Design the larger of two sliding tubes of a pull-out telescope.

- It runs in a brass collar bored 42.1 mm and 84 mm long, with 0.1 mm of play. Felt pads in the collar rub on it.
- Travel is 240 mm. Pushed in, its rear end is level with the collar's rear end.
- A stop ring 4 mm long is soldered round its front end and meets the collar's front end when the tube is fully out.
- A threaded bush is soldered into its rear end and covers that end with a 1 mm lip, which counts as part of the length. The bush is turned to suit the bore, which must be at least 40 mm.
- Loads: a 200 N pull against the stop; 50 N sideways on the eyecup, 499 mm behind the collar when both tubes are fully out.
- Mass: 250 g at most.
- Dark inside; salt air; 200 a year.

Stop and thread come as soldered neighbours, so this can stay a plain drawn tube of C260 brass, faced square at both ends. It needs no turning along its length, and the drawn surface, polished and waxed, is the slide.

The outside diameter is the collar's bore less the play, 42 mm. The length adds up from the stop ring, the travel and the guide, less the bush's lip: 4 + 240 + 84 − 1 = 327 mm. The tube therefore still fills the whole collar when it is fully out.

The wall is 0.6 mm, for about 218 g; 0.7 mm would weigh 253 g. It is strong enough. The pull gives 200 / 78 = 2.6 MPa, and the side load 50 × 499 / 796 = 31 MPa. The bore is 40.8 mm, which leaves room for the bush.

Blackening the whole tube and polishing only the outside keeps the inside dark.

The model, in OpenSCAD:

```openscad
// Large draw.

$fn = 192;

draw_travel = 240;
large_d = 42;
draw_wall = 0.6;
overlap = 2;  // each collar guides its draw over so many diameters
stop_ring_l = 4;
bush_lip = 1;
large_l = stop_ring_l + draw_travel + overlap * large_d;  // over the lip of the soldered bush

d = large_d;
wall = draw_wall;
length = large_l - bush_lip;

linear_extrude(height = length)
    difference() {
        circle(d = d);
        circle(d = d - 2 * wall);
    }
```
